Needed: the link between a robot's lift carriage and the moving end of its drag chain, 100 a year.

All positions count from the carriage plate's side edge (outward), front face (backward) and bottom edge (up).
- The plate is 12 mm thick. Its side edge has two M3 threads, 6 back, 8 and 33 up.
- The chain's end tongue has two M3 clearance holes, 11 and 25 outward, 22 below the bottom edge. Its rear face lies 46 back.
- Leads leave the chain there and turn forward between 3 and 21 below the bottom edge. Their path must stay open.
- A fixed column flank runs 1 mm inside the edge's plane, from 37 back.
- The carriage travels 550 mm through a fixed opening that ends 35 outward.
- Chain and leads pull with up to 10 N, up or down.

The chain end sits behind and outside the plate, so the shortest link is an L: one leg back along the plate's edge, one wing outward behind the tongue. I cut it from 3.04 mm 5052 sheet and bend it once. The thickness gives M3 threads about six turns in the wing, so the chain needs no nuts that could drop into the column.

The leg lies flat on the plate's edge and passes the column flank with 1 mm to spare. The wing ends 32 mm outward, 3 mm inside the opening.

The leads decide the outline. The wing is 71 mm tall and reaches down to the tongue, but the leg is cut away below a line 2 mm above the plate's bottom edge. The leads turn forward through that gap.

With 10 N acting up to 40 mm behind the screws, the moment is 0.4 N m. Over their 25 mm pitch that is 16 N a screw.

CAD program (CadQuery, mm):

```python
"""Chain arm. The carriage plate's side edge lies at x = -59, its front face at y = 66 and its bottom edge at z = -100; outward is -x, backward +y, up +z."""

import cadquery as cq

STRIP_T = 3.04
CLEAR = {3: 3.4, 4: 4.5, 5: 5.5, 6: 6.6, 8: 9}
BAR_Z = 1000
SEAT_Y = 106
COLUMN_BACK = 150
RUNNER_H = 28
CARRIAGE_BACK = SEAT_Y - RUNNER_H
CARRIAGE_T = 12
CARRIAGE_HALF = 59
CARRIAGE_Y = CARRIAGE_BACK - CARRIAGE_T
CHAIN_X = -77
CHAIN_W = 28
CHAIN_H = 15
CHAIN_R = 28
CHAIN_MOVING_Z = 870
CHAIN_REAR_Y = COLUMN_BACK + STRIP_T + CHAIN_H / 2
CHAIN_FRONT_Y = CHAIN_REAR_Y - 2 * CHAIN_R
CHAIN_TONGUE = 16
CHAIN_PITCH = 14
CHAIN_ARM_SCREWS = (-92, -67)
BEND_R = 2


def block(x, y, z):
    """A box between two values on each axis."""
    return cq.Workplane("XY", origin=(min(x), min(y), min(z))).box(
        abs(x[1] - x[0]), abs(y[1] - y[0]), abs(z[1] - z[0]), centered=False
    )


CHAIN_ARM_HOLES = [(CARRIAGE_BACK - CARRIAGE_T / 2, z) for z in CHAIN_ARM_SCREWS]


def chain_holes(z):
    return [(CHAIN_X + s * CHAIN_PITCH / 2, z + CHAIN_TONGUE / 2) for s in (-1, 1)]


CHAIN_ARM_Y, CHAIN_ARM_Z = CHAIN_FRONT_Y + CHAIN_H / 2, (CHAIN_MOVING_Z - BAR_Z - 2, CHAIN_ARM_SCREWS[0] - 6, CHAIN_ARM_SCREWS[1] + 6)
CHAIN_ARM_CORNERS = [(CHAIN_X - CHAIN_W / 2, CHAIN_ARM_Y + STRIP_T), (-CARRIAGE_HALF, CHAIN_ARM_Y + STRIP_T), (-CARRIAGE_HALF, CARRIAGE_Y)]


def make_chain_arm():
    low, waist, top = CHAIN_ARM_Z
    middle = (low + top) / 2
    radius = max(BEND_R, STRIP_T)
    inside = [
        (-CARRIAGE_HALF - STRIP_T, CARRIAGE_Y),
        (-CARRIAGE_HALF - STRIP_T, CHAIN_ARM_Y),
        (CHAIN_X - CHAIN_W / 2, CHAIN_ARM_Y),
    ]
    arm = (
        cq.Workplane("XY", origin=(0, 0, low))
        .polyline(CHAIN_ARM_CORNERS + inside)
        .close()
        .extrude(top - low)
        .edges(cq.selectors.NearestToPointSelector((*CHAIN_ARM_CORNERS[1], middle)))
        .fillet(radius + STRIP_T)
        .edges(cq.selectors.NearestToPointSelector((*inside[1], middle)))
        .fillet(radius)
    )
    arm = arm.cut(block((-CARRIAGE_HALF - 2 * STRIP_T - 1, 0), (CARRIAGE_Y, COLUMN_BACK), (low, waist)))
    carriage_holes = (
        cq.Workplane("YZ", origin=(-CARRIAGE_HALF, 0, 0))
        .pushPoints(CHAIN_ARM_HOLES)
        .circle(CLEAR[3] / 2)
        .extrude(-STRIP_T)
    )
    tongue_holes = (
        cq.Workplane("XZ", origin=(0, CHAIN_ARM_Y, 0))
        .pushPoints(chain_holes(CHAIN_MOVING_Z - BAR_Z))
        .circle(3 / 2)  # M3
        .extrude(-STRIP_T)
    )
    return arm.cut(carriage_holes).cut(tongue_holes)


result = make_chain_arm()
```
